This cover closes the input end of a sealed strain wave gear that warms to 70 °C; 3,000 are needed a year. Measured from its back face, it seats a 109.99 mm steel brim at 5 mm and centres it, and the steel ring above it from 8 mm, within 0.02 mm; it holds a 52 mm shaft bearing from 10 to 17 mm against 310 N toward the back, and a 47 x 4 seal from 4 to 8 mm round a 38 mm shaft. Twelve M4 bolts (from 0°), four M3 cap screws with sunk heads (from 75°) and a 3 mm dowel (82°, down to 3 mm) lie on a 102 mm circle, a 92 x 1.2 O-ring seals the brim, a 61.3 mm flexing bore surrounds the bearing's support from 8 mm up, and that bearing must enter its seat while the shaft still has more than 10 mm to travel.

The centring decides the material. Aluminium would open a 110 mm recess by 0.06 mm against the steel parts over 50 K, so I use C45, forged and then turned.

The recess is 110.01 mm, fine-bored in one holding with the bearing seat so that the two share an axis. A 115 mm rim carries it up to 10.5 mm, past the brim and onto the ring.

The bearing sits in a hub that rises to 21.5 mm. The bearing therefore enters with 11.5 mm still to go. The hub's outside stays as forged, with 5.5° of draft from 55.5 mm at the top, which clears the flexing bore.

A rib of 45.5 mm bore, from 8 to 10 mm, separates seal and bearing. The thrust lands just outside the seal's 47 mm bore, where solid steel backs it. The screw heads sink into 3.2 mm counterbores, which leaves 1.8 mm of steel under the brim's seat. The O-ring's groove is 0.9 mm deep and squeezes the cord by a quarter.

The part in FreeCAD (millimetres):

```python
"""Large cover."""

import math
import FreeCAD as App
import Part
from FreeCAD import Vector

BREAK = 0.3  # edges, and the mouths of holes
LEAD = 0.5  # lead-in of pilots and seats
M3_CLEAR = 3.4
M4_CLEAR = 4.5
CBORE_D, CBORE_DEPTH = 6, 3.2
SCREWS = 4  # set with thread locker
DOWEL_CLEAR = 3.1
DOWEL_ENTRY = 2  # into a cover; both ends lie in blind holes
GLAND_W = 1.6
GLAND_DEPTH = 0.9
LARGE_ORING = 92
HOUSING_D = 110
HOUSING_PCD, HOUSING_BOLTS = 102, 12
HOUSING_SCREW_ANGLE, HOUSING_DOWEL_ANGLE = 75, 82
HOUSING_BOLT_HOLES = (HOUSING_PCD, HOUSING_BOLTS, 0)
HOUSING_SCREW_HOLES = (HOUSING_PCD, SCREWS, HOUSING_SCREW_ANGLE)
HOUSING_DOWEL_HOLE = (HOUSING_PCD, 1, HOUSING_DOWEL_ANGLE)
COVER_D, RIM_TOP = 115, 10.5
RECESS_D = HOUSING_D + 0.01  # fine-bored in one holding with the bearing seat
BRIM_Z = 5  # the brim's seat
HUB_TOP = 21.5  # so high that the bearing enters while the shaft still has more than 10 to travel
HUB_D, HUB_DRAFT, HUB_FILLET = 55.5, 5.5, 3  # the hub's outside stays as forged
WEB_Z, WEB_D, SEAT_BORE = 4, 82, 86  # so does the web, which ramps up to the seat
SHAFT_SEAL_OD = 47
SHAFT_SEAL_W = 4
LOWER_SEAL_Z = 4
LOWER_SEAL_TOP = LOWER_SEAL_Z + SHAFT_SEAL_W
RIB_D = 45.5  # the shoulder between bearing and seal
SEAL_LEAD_ANGLE, BORE_LEAD, TRACK_LEAD = 20, 1, 2  # lead-ins of a seal's bore and of a track that a seal slides onto; this cover has only the bore
BEARING_OD = 52
LOWER_BEARING_Z = 10


def revolved(*corners):
    """An outline revolved about z. A corner is (diameter, height) or (diameter, height, chamfer)."""
    points = [Vector(d / 2, 0, z) for d, z, *_ in corners]
    outline = []
    for i, (d, z, *size) in enumerate(corners):
        corner = points[i]
        if size:
            for neighbour in (points[i - 1], points[(i + 1) % len(points)]):
                outline.append(corner + (neighbour - corner).normalize() * size[0])
        else:
            outline.append(corner)
    face = Part.Face(Part.makePolygon(outline + outline[:1]))
    return face.revolve(Vector(0, 0, 0), Vector(0, 0, 1), 360)


def rim(part, d, z):
    """The round edge of that diameter at that height."""
    circles = [e for e in part.Edges if isinstance(e.Curve, Part.Circle) and math.isclose(e.Curve.Radius, d / 2, abs_tol=1e-6)]
    return min(circles, key=lambda e: abs(e.Curve.Center.z - z))


def gland(bore, top):
    """The ring to cut for an O-ring's face groove."""
    return revolved((bore, top), (bore, top - GLAND_DEPTH), (bore + 2 * GLAND_W, top - GLAND_DEPTH), (bore + 2 * GLAND_W, top))


def seal_lead(d, z, out):
    """Corners of a seal bore's lead-in, from the face at z inward; out is 1 if that face looks up, else -1."""
    flare = 2 * BORE_LEAD * math.tan(math.radians(SEAL_LEAD_ANGLE))
    return [(d + flare, z), (d, z - out * BORE_LEAD)]


def on_circle(tool, circle, z, below=False):
    """Copies of a hole on a bolt circle in the face at z; holes go down from it, or up if it is an underside."""
    pcd, count, start = circle
    flip = App.Rotation(Vector(1, 0, 0), 180 if below else 0)
    copies = []
    for k in range(count):
        turn = App.Rotation(Vector(0, 0, 1), start + 360 * k / count)
        place = App.Placement(turn.multVec(Vector(pcd / 2, 0, z)), turn * flip)
        copies.append(tool.transformed(place.toMatrix()))
    return copies


def drill_point(d):
    return d / 2 / math.tan(math.radians(70))


def blind_hole(d, depth):
    """A hole with its drill point."""
    return revolved((0, 0), (d, 0), (d, -depth), (0, -depth - drill_point(d)))


hub_foot = HUB_D + 2 * (HUB_TOP - WEB_Z) * math.tan(math.radians(HUB_DRAFT))
cover = revolved(
    *reversed(seal_lead(SHAFT_SEAL_OD, 0, -1)), (COVER_D, 0, LEAD), (COVER_D, RIM_TOP, LEAD), (RECESS_D, RIM_TOP, LEAD), (RECESS_D, BRIM_Z),
    (SEAT_BORE, BRIM_Z), (WEB_D, WEB_Z), (hub_foot, WEB_Z), (HUB_D, HUB_TOP), (BEARING_OD, HUB_TOP, LEAD),
    (BEARING_OD, LOWER_BEARING_Z), (RIB_D, LOWER_BEARING_Z), (RIB_D, LOWER_SEAL_TOP), (SHAFT_SEAL_OD, LOWER_SEAL_TOP))
cover = cover.makeFillet(HUB_FILLET, [rim(cover, hub_foot, WEB_Z)])
cover = cover.cut(gland(LARGE_ORING, BRIM_Z))

bolt_hole = revolved((0, 0), (M4_CLEAR + 2 * BREAK, 0), (M4_CLEAR, -BREAK), (M4_CLEAR, -BRIM_Z), (0, -BRIM_Z))
screw_hole = revolved((0, 0), (CBORE_D, 0), (CBORE_D, -CBORE_DEPTH), (M3_CLEAR, -CBORE_DEPTH), (M3_CLEAR, -BRIM_Z), (0, -BRIM_Z))
dowel_hole = blind_hole(DOWEL_CLEAR, DOWEL_ENTRY + LEAD)
cover = cover.cut(
    on_circle(bolt_hole, HOUSING_BOLT_HOLES, 0, below=True)
    + on_circle(screw_hole, HOUSING_SCREW_HOLES, 0, below=True)
    + on_circle(dowel_hole, HOUSING_DOWEL_HOLE, BRIM_Z))

result = cover
Part.show(result)
```
